A gear grinder uses the same washer in two places: under the nut that holds the gear on its arbor, and under the nut that draws the grinding wheel's hub onto its taper.

- Both nuts are M30, 24 mm high, and bear out to 46 mm diameter.
- Arbor: the 40 mm seat ends 8 mm above the gear. The shoulder under the gear is 70 mm across. Gears must come out at ISO 1328 grade 5, so the nut may not bend the arbor.
- Wheel spindle: the 40 mm seat ends 6 mm beyond the hub's face, and the thread 37 mm beyond it. The hub's bore is 57 mm wide at that face, and puller holes begin at 80 mm diameter.
- The pull there is 40 kN, at up to 1,650 rpm.
- Neat grinding oil everywhere.
- 120 a year, for 60 machines.

On the wheel spindle the washer is a bridge: the nut presses inside 46 mm, while the hub offers no face within 57. An outside diameter of 70 mm leaves 1,190 mm² on the hub, so 40,000 / 1,190 = 34 MPa, and stays 5 mm clear of the puller holes. It also matches the arbor's shoulder, so the gear is gripped between equal faces.

The bridge bends. With 9.7 mm between the two rings of contact, the stress at the bore is 6 × 40,000 × 9.7 / (2π × 12² × 20.1 × ln(35 / 20.1)) = 230 MPa at 12 mm thickness, which C45 carries. At 8 mm it would be about 520, and the nut would land on the end of the arbor's seat. On the spindle, 12 mm still leaves the nut its full thread.

The bore is 40.2 mm, an easy fit on both seats. I turn it from hollow bar and grind the faces parallel, as a wedge would bend the arbor. Edges have 0.5 mm chamfers.

The part in CadQuery (millimetres):

```python
"""Arbor washer."""

import cadquery as cq

WORK_GEAR = dict(bore=40)
ARBOR = dict(d=70, washer=12)

hole = WORK_GEAR["bore"] + 0.2
d = ARBOR["d"]
length = ARBOR["washer"]
lead = 0.5

ring = (
    cq.Workplane("XY")
    .circle(d / 2)
    .circle(hole / 2)
    .extrude(length)
    .edges("%CIRCLE")
    .chamfer(lead)
)

result = ring
```
